This part carries a radar dome on top of a still stub over a helicopter's rotor.

- Datum: the stub's top face, on its axis. Up is positive.
- Stub: 20 mm in diameter, reaching 15.5 mm down to a shoulder of 34 mm. A cable comes up its middle; from the datum to the top of the dome's floor it runs in a soft sleeve of 10 mm.
- Dome: its flat plastic floor, 3 mm thick, lies 13 mm above the datum. It has a 10 mm hole in the middle and four 3.4 mm holes on a 70 mm circle.
- Radar: stands on that floor, with M3 threads over the same four holes.
- Carried mass: about 0.65 kg, at 2 g in any direction, with 21 Hz vibration.
- The dome, with this part on it, must lift off in the field with one hand key.
- Outdoors in dust. One a craft, 120 a year.

A dome of 0.65 kg at 2 g pushes with only 13 N, so stiffness under the plastic floor matters more than strength. I turn the neck from 6061 as a sleeve with a flange on top.

The sleeve is 36 mm outside and slips 14 mm over the stub with a bore of 20.04 mm. An inner step then rests on the stub's top face, which sets the height; the lower edge stays 1.5 mm clear of the shoulder, so the two can't fight. Two M4 set screws hold it, with low-strength thread locker, which their 2 mm key can still break, put on afresh at each refit, as a dome that works loose can fall into the rotor. They stand at 90° to each other, so that both push the stub against the far wall. Opposite each other, they would pinch the stub but not press it against the bore: the sleeve could still rock about their line by its 0.04 mm of play, or about 0.1 mm at the flange's edge. Loosening them frees the whole dome, all but its cable.

The flange is 80 mm across and 2 mm thick. Four M3 screws from below go through it and the floor into the radar, so the soft floor is clamped between two stiff faces. Above the step the bore narrows to 10 mm and holds the cable's sleeve.

The model, in OpenSCAD:

```openscad
// Dome neck. z = 0 is its lower edge; the brief's datum, the stub's top face, lies at z = 14. DOME_Z, DOME_TUBE_Z and NECK_Z are heights on the whole craft.

$fn = 96;

CLEAR = 3.4;  // M3
LEAD_IN = 0.4;
DOME_Z = 799;
DOME_TUBE_Z = 786;
NECK_Z = 772;
NECK_BOLTS = 35;

NECK_HIGH = DOME_Z - NECK_Z;
NECK_WAIST = [16.5, 17];
NECK_PROFILE = [
    [10.02, LEAD_IN],
    [10.02 + LEAD_IN, 0],
    [18 - 1, 0],
    [18, 1],
    [18, NECK_WAIST[1]],
    NECK_WAIST,
    [NECK_WAIST[0], NECK_HIGH - 2],
    [NECK_BOLTS + 5, NECK_HIGH - 2],
    [NECK_BOLTS + 5, NECK_HIGH],
    [5, NECK_HIGH],
    [5, DOME_TUBE_Z - NECK_Z],
    [10.02, DOME_TUBE_Z - NECK_Z]
];
NECK_SCREWS = [-60, 30];  // 90 degrees apart, so that both push the stub against the far wall

eps = 0.01;

// A hole that goes down from z = 0.
module hole(d, depth) {
    translate([0, 0, -depth])
        cylinder(d = d, h = depth + eps);
}

module neck() {
    difference() {
        rotate_extrude()
            polygon(NECK_PROFILE);

        for (a = [0 : 90 : 270])
            rotate([0, 0, a])
                translate([NECK_BOLTS, 0, NECK_HIGH])
                    hole(CLEAR, 2 + eps);

        for (a = NECK_SCREWS)
            rotate([0, 0, a])
                translate([18, 0, 8])
                    rotate([0, 90, 0])
                        hole(4, 12);
    }
}

neck();
```
